- Joins two neighbouring AA cells in series at the end of a toy's battery well.
- Datum: the well's roof, and the midline between the two cells.
- Cell axes: 7.3 mm each side of the midline, 7.5 mm below the roof. One cell shows its plus pole. At the other stands a coil spring, 5.4 mm outside and 4.4 inside, which must be kept centred and is soldered on.
- The contact slides up into channels 25.1 mm apart, in a gap of about 1 mm. A slot of 1.1 x 2.9 mm goes through the 1.4 mm roof, 6.1 mm from the midline. The battery door closes the well 15 mm below the roof.
- Current: 0.29 A, up to 0.7 A at a start. Spring force: 2 to 4.3 N. In a drop, a 23 g cell strikes the contact.
- It must stay in when the cells are out. 400,000 a year.

A flat plate of 0.5 mm steel, 24.6 mm wide and 14.7 high, spans both cells and slides into the channels with 0.5 mm to spare. It is stamped, and nickel-plated so that the spring can be soldered and the poles keep good contact.

Two dimples, 14.6 mm apart, are embossed on the cells' axes. Each is 0.9 mm high with a flat top of 2.4 mm. One meets the plus pole, and its flat spreads the blow of a dropped cell. The other is 4.2 mm across at its foot and fits inside the spring's 4.4 mm, so it centres the coil for soldering. Using the same form twice means either side can take the spring.

A 2.4 mm tag goes up through the slot in the roof. Bent over outside, it locks the plate without a screw or glue. Two 2 mm holes lie above the dimples.

The part in FreeCAD (millimetres):

```python
"""Link contact, drawn as fitted, with its tag bent over; it is stamped and fitted with the tag straight.

x runs from the midline between the cells, y is the height above the ground, with the well's roof at y = 20.2, and z runs from the well's end wall toward the cells.
"""

import math
import FreeCAD as App
import Part
from FreeCAD import Vector

THIN = 1.3
CELL_Z = 12.7
CELL_STEP = 14.6
WELL_ROOF = 20.2
ROOF_TOP = WELL_ROOF + THIN + 0.1
CONTACT_T = 0.5
CONTACT_W = 10
CONTACT_Z = 5.5
DIMPLE_D, DIMPLE_H = 2.4, 0.9  # embossed, with a flat top; meets a plus pole, or centres a spring
LINK_DIMPLES = [-CELL_STEP / 2, CELL_STEP / 2]
TAG_Y, TAG_W, TAG_L, TAG_R, TAG_ROOT = 13.4, 2.4, 3.6, 0.3, ROOF_TOP - 0.1  # each plate's tag is bent over the well's end wall
CONTACT_HOLE = (2, WELL_ROOF - 2.4)  # diameter and height


def tag_bend(x):
    """The bent end of the tag, from its side at x."""
    def point(y, z):
        return Vector(x, TAG_ROOT + y, z - TAG_R)

    def arc(r):
        m = r * math.sqrt(0.5)
        return Part.Arc(point(0, r), point(m, m), point(r, 0)).toShape()

    inner, outer = TAG_R, TAG_R + CONTACT_T
    wire = Part.Wire([
        arc(inner),
        Part.makeLine(point(inner, 0), point(inner, -TAG_L)),
        Part.makeLine(point(inner, -TAG_L), point(outer, -TAG_L)),
        Part.makeLine(point(outer, -TAG_L), point(outer, 0)),
        arc(outer),
        Part.makeLine(point(0, outer), point(0, inner)),
    ])
    return Part.Face(wire).extrude(Vector(TAG_W, 0, 0))


dimples = LINK_DIMPLES
tag = TAG_Y - CELL_STEP / 2  # where the tag stands along the plate

width = CONTACT_W + dimples[-1] - dimples[0]
plate = Part.makeBox(width, WELL_ROOF - CONTACT_Z, CONTACT_T, Vector(-width / 2, CONTACT_Z, 0))
plate = plate.makeFillet(0.5, [e for e in plate.Edges if e.BoundBox.ZLength > CONTACT_T / 2])

tag_root = Part.makeBox(TAG_W, TAG_ROOT - WELL_ROOF, CONTACT_T, Vector(tag - TAG_W / 2, WELL_ROOF, 0))
plate = plate.fuse(tag_root).fuse(tag_bend(tag - TAG_W / 2))

for x in dimples:
    plate = plate.cut(Part.makeCylinder(CONTACT_HOLE[0] / 2, CONTACT_T, Vector(x, CONTACT_HOLE[1], 0)))
    dimple = Part.makeCone(DIMPLE_D / 2 + DIMPLE_H, DIMPLE_D / 2, DIMPLE_H, Vector(x, CELL_Z, 0))
    plate = plate.fuse(dimple.translated(Vector(0, 0, CONTACT_T))).cut(dimple)

result = plate.removeSplitter()
Part.show(result)
```
